- One of four supports that hold a plate reader's deck above its sheet-metal floor. The deck is the reference for the optics, so it must lie flat and stay put in courier transport.
- Floor: upper face 11.5 mm above the bench, 1.5 mm thick, with a 4.5 mm hole under each support.
- Deck: underside 103.5 mm above the bench, 6 mm thick, with a 4.5 mm hole over each support.
- Places, as distance behind the front wall: 15 and 75 mm for the front pair, 352 mm for the rear pair.
- Worst load: a hand leans with 50 N on the open carrier's left corner, 155 mm in front of the wall and in line with the two left supports, at 75 and 352 mm. The front one carries 50 x 507 / 277 = 92 N, and the rear one is pulled up with 42 N.
- Normally dry room under the deck, warmed by electronics.
- 2400 a year.

The gap between floor and deck is 103.5 - 11.5 = 92 mm, and that is the pillar's length. All four must match, or the deck is twisted as its screws are tightened. Turning from bar gives the length and square ends together, and aluminium cuts quickly at 2400 a year. The pillars stay bare, as they are hidden and normally dry.

The rear pair is pulled as well as pressed, so each end has an M4 thread, 10 mm deep. An M4 x 8 screw through the floor enters 6.5 mm and an M4 x 12 through the deck enters 6 mm, so neither reaches the bottom.

Strength doesn't set the diameter. At 92 N, the threaded section of about 100 mm² sees 0.9 MPa. The 12 mm leaves 4 mm of metal round the thread and a broad ring to stand on.

A 0.5 mm chamfer at each end removes the burr that would otherwise hold the deck off its seat.

The part in build123d (millimetres):

```python
"""Pillar. Its lower end is at z = 0, which is the floor's upper face, 11.5 above the bench."""

from build123d import *

Z = Vector(0, 0, 1)
CUT, BASE = Mode.SUBTRACT, (Align.CENTER, Align.CENTER, Align.MIN)
M4_DEPTH = 10
SHEET = 1.5
FOOT_H = 10
FLOOR = FOOT_H + SHEET
DECK_T = 6
DECK = 109.5
UNDER_DECK = DECK - DECK_T
PILLAR_D = 12


def posts(points, way, d, length, mode=Mode.ADD):
    with Locations(*[Plane(p, z_dir=way) for p in points]):
        Cylinder(d / 2, length, align=BASE, mode=mode)


def holes(points, way, d, depth):
    posts(points, way, d, depth, CUT)


with BuildPart() as pillar:
    Cylinder(PILLAR_D / 2, UNDER_DECK - FLOOR, align=BASE)
    chamfer(pillar.edges().filter_by(GeomType.CIRCLE), 0.5)
    holes([(0, 0, 0)], Z, 4, M4_DEPTH)
    holes([(0, 0, UNDER_DECK - FLOOR)], -Z, 4, M4_DEPTH)

result = pillar.part
```
